An aerial tube sticks out behind the camera of a toy quadcopter, and its rear end is open. Design what closes it.

From the tube's end face, measured forward: the tube is 6.3 mm across at the end and widens by 0.73° a side. It is plain ABS, with a wall of 0.92 mm. Inside, a sleeve 4.26 mm across ends flush with the tube. A 1 mm metal rod, 21 mm long, goes on rearward from it along the axis.

The part must keep the sleeve from sliding out, hold the rod in the middle and survive a child's tugging. It is fitted once and never removed. Nothing else is near it. The yearly number is 300,000.

A small cup that slips over the tube does all three jobs. It is moulded in ABS like the tube, so one solvent glue bonds both surfaces.

The bore follows the tube's taper with 0.1 mm of play on the diameter, which leaves room for a film of glue. It overlaps the tube by 3.3 mm. That gives about π x 6.3 x 3.3 = 65 mm² of joint against tugging.

The end wall is 0.92 mm thick and lies against the tube's end, so it also stops the sleeve. A 1.2 mm hole in it lets the 1 mm rod through and keeps it central.

Outside, the cap is about 8.3 mm across, which gives a side wall a little over 0.9 mm, like the end. The rear edge is rounded to 0.7 mm, since it is handled. The sides have 1° of draft.

The model, in CadQuery:

```python
"""Aerial cap, on the tube's axis. Y runs rearward, and the tube's end face is at Y = 45."""

import math
import cadquery as cq

WALL = 0.92
DRAFT = 1.0
FIT = 0.1
CASE_ROWS = [(-28, 11.9, 9.5), (-19.5, 12.6, 10.1), (-9, 12.8, 9.6), (2, 12.4, 8.2), (11, 11.7, 6.7), (17, 9.7, 5.5), (20.5, 6.8, 4.8)]
TUBE_D = 6.9
TUBE_TIP_D = 6.3
TUBE_END = 45
CAP_D = 8.4
CAP_L = 4.2
AERIAL_D = 1.0


def tan(degrees):
    return math.tan(math.radians(degrees))


def along_y(y0, y1, d, draft=0.0):
    """A pin or hole along Y: d across at y1."""
    root = d / 2 + abs(y1 - y0) * tan(draft)
    return (
        cq.Workplane("XY")
        .polyline([(0, y0), (root, y0), (d / 2, y1), (0, y1)])
        .close()
        .revolve(360, (0, 0, 0), (0, 1, 0))
    )


TUBE_NECK = CASE_ROWS[-1][0] - WALL - 0.25
TUBE_LEAN = math.degrees(math.atan((TUBE_D - TUBE_TIP_D) / 2 / (TUBE_END - TUBE_NECK - 2)))

cap = (
    along_y(TUBE_END + WALL - CAP_L, TUBE_END + WALL, CAP_D - 0.15, DRAFT)
    .edges(">Y")
    .fillet(0.7)
    .cut(along_y(TUBE_END - CAP_L, TUBE_END, TUBE_TIP_D + FIT, TUBE_LEAN))
    .cut(along_y(TUBE_END - 1, TUBE_END + 2, AERIAL_D + 2 * FIT))
)

result = cap
```
